- Locks the fold of a drone's arm for flight, and frees it by hand, with gloves on and no tools.
- Datum: the plane where the two arm halves meet; x runs outward.
- Inner half: male thread M48 x 1.5 from x = -18 to -5.5. Behind it lies an O-ring of 2 mm cord in a groove 45 mm in diameter, centred at x = -19.4, then a 48 mm land to x = -23.
- Both halves are 46 mm round next to the datum. The outer one ends at x = 11.5 in a 45° cone down to a 39 mm shank.
- Unlocked, the piece stays on that shank, short of a hose clip at x = 69.
- Load: 54 N m of bending across the joint.
- Must not shake loose; rain, dust and spray.
- 1,800 a year.

One half has a thread and the other a cone, so the piece is a union nut: it screws inward and its own 45° cone pulls the faces together. I turn it from thick 6061-T6 tube. Mouth, thread, guide and cone are cut in one chucking, so they share an axis.

The outside is 52 mm, finely knurled for gloves. The thinnest loaded wall, 1.9 mm beside the thread, has a section modulus of about 3,600 mm³, so 54 N m gives 15 MPa.

The thread is 11 mm long and lets go within eight turns. A 46.1 mm bore guides both barrels, and a 39.2 mm lip runs on the shank. At 43 mm long, the sleeve can slide 50 mm out to the clip and clear the fold.

The mouth is bored to 48.2 mm, with a chamfer to lead the O-ring in. That squeezes its cord by 0.4 mm, which seals the sleeve's inner end and brakes it against vibration.

CAD program (build123d, mm):

```python
"""Lock sleeve."""

from functools import cache
from build123d import *

BARREL_D = 46
BARREL_L = 11.5
THREAD_D = 48
SLEEVE_D, SLEEVE_NOSE_D, SLEEVE_BORE, SLEEVE_X, SLEEVE_STEP = 52, 46, BARREL_D + 0.1, (-24, 19), 14.5
SLEEVE_THREAD, SLEEVE_RELIEF, SLEEVE_MOUTH_D, SLEEVE_LIP_D = (-17, -6), 2.5, THREAD_D + 0.2, 39.2


def section(points, plane=Plane.XZ):
    """The half section (radius, height) of a turned piece."""
    with BuildSketch(plane) as sketch:
        with BuildLine():
            Polyline(*points, close=True)
        make_face()
    return sketch.sketch


LATHE_X = Plane((0, 0, 0), x_dir=(0, 1, 0), z_dir=(0, 0, -1))  # (radius, x) of a piece that is turned about x
SLEEVE_OUTSIDE = [(SLEEVE_NOSE_D / 2 - 0.5, SLEEVE_X[1]), (SLEEVE_NOSE_D / 2, SLEEVE_X[1] - 0.5), (SLEEVE_NOSE_D / 2, SLEEVE_STEP), (SLEEVE_D / 2 - 1, SLEEVE_STEP),
                  (SLEEVE_D / 2, SLEEVE_STEP - 1), (SLEEVE_D / 2, SLEEVE_X[0] + 0.5), (SLEEVE_D / 2 - 0.5, SLEEVE_X[0])]
SLEEVE_MOUTH = [(SLEEVE_MOUTH_D / 2 + 0.7, SLEEVE_X[0]), (SLEEVE_MOUTH_D / 2, SLEEVE_X[0] + 2), (SLEEVE_MOUTH_D / 2, SLEEVE_THREAD[0])]
SLEEVE_GROOVE = (SLEEVE_THREAD[1], SLEEVE_THREAD[1] + SLEEVE_RELIEF)
SLEEVE_SEAT = [*((d / 2, BARREL_L + (BARREL_D - d) / 2) for d in (SLEEVE_BORE, SLEEVE_LIP_D)), (SLEEVE_LIP_D / 2, SLEEVE_X[1])]


@cache
def make_lock_sleeve():
    """A union nut: it screws onto the arm's inner half, and its cone draws the outer half's face hard against the inner one's. Its grip has a fine knurl."""
    thread = [(THREAD_D / 2, x) for x in SLEEVE_THREAD]
    relief = [*((SLEEVE_MOUTH_D / 2, x) for x in SLEEVE_GROOVE), (SLEEVE_BORE / 2, SLEEVE_GROOVE[1])]
    with BuildPart() as sleeve:
        revolve(section([*SLEEVE_OUTSIDE, *SLEEVE_MOUTH, *thread, *relief, *SLEEVE_SEAT], LATHE_X), Axis.X)
    return sleeve.part


result = make_lock_sleeve()
```
